A metal strap, 25 mm wide, passes over a 130 mm wide lithium battery in a rover, and something soft must lie between them. The strap's underside is flat for 131 mm between its bends, and stands 2.1 mm above the battery's soft sleeve once it is screwed down. The cushion has to press on the pack all the time, so that it doesn't rattle on rough ground, and must stay with the strap when that is taken off. Two are needed.

Steady pressure comes from foam that is thicker than its gap. I take 3 mm sheet: squeezed to 2.1 mm it gives up 30% of its thickness, which keeps it pressing while the battery shifts a little, yet doesn't crush it flat.

The pad is as wide as the strap, 25 mm, so no metal edge overhangs the sleeve. It is 120 mm long and stops over 5 mm short of each bend, where it would otherwise ride up the curve and hold the strap off. It is glued to the strap. The outline is laser-cut, which needs no die for two pieces, and its corners are rounded by 2 mm so that they don't peel.

The part in CadQuery (millimetres):

```python
"""Strap pad."""

import cadquery as cq

BATTERY = (220, 130, 72)
STRAP_W = 25
PAD_T = 3

length = STRAP_W
width = BATTERY[1] - 10

cushion = (
    cq.Workplane("XY")
    .box(length, width, PAD_T, centered=(True, True, False))
    .edges("|Z")
    .fillet(2)
)

result = cushion
```
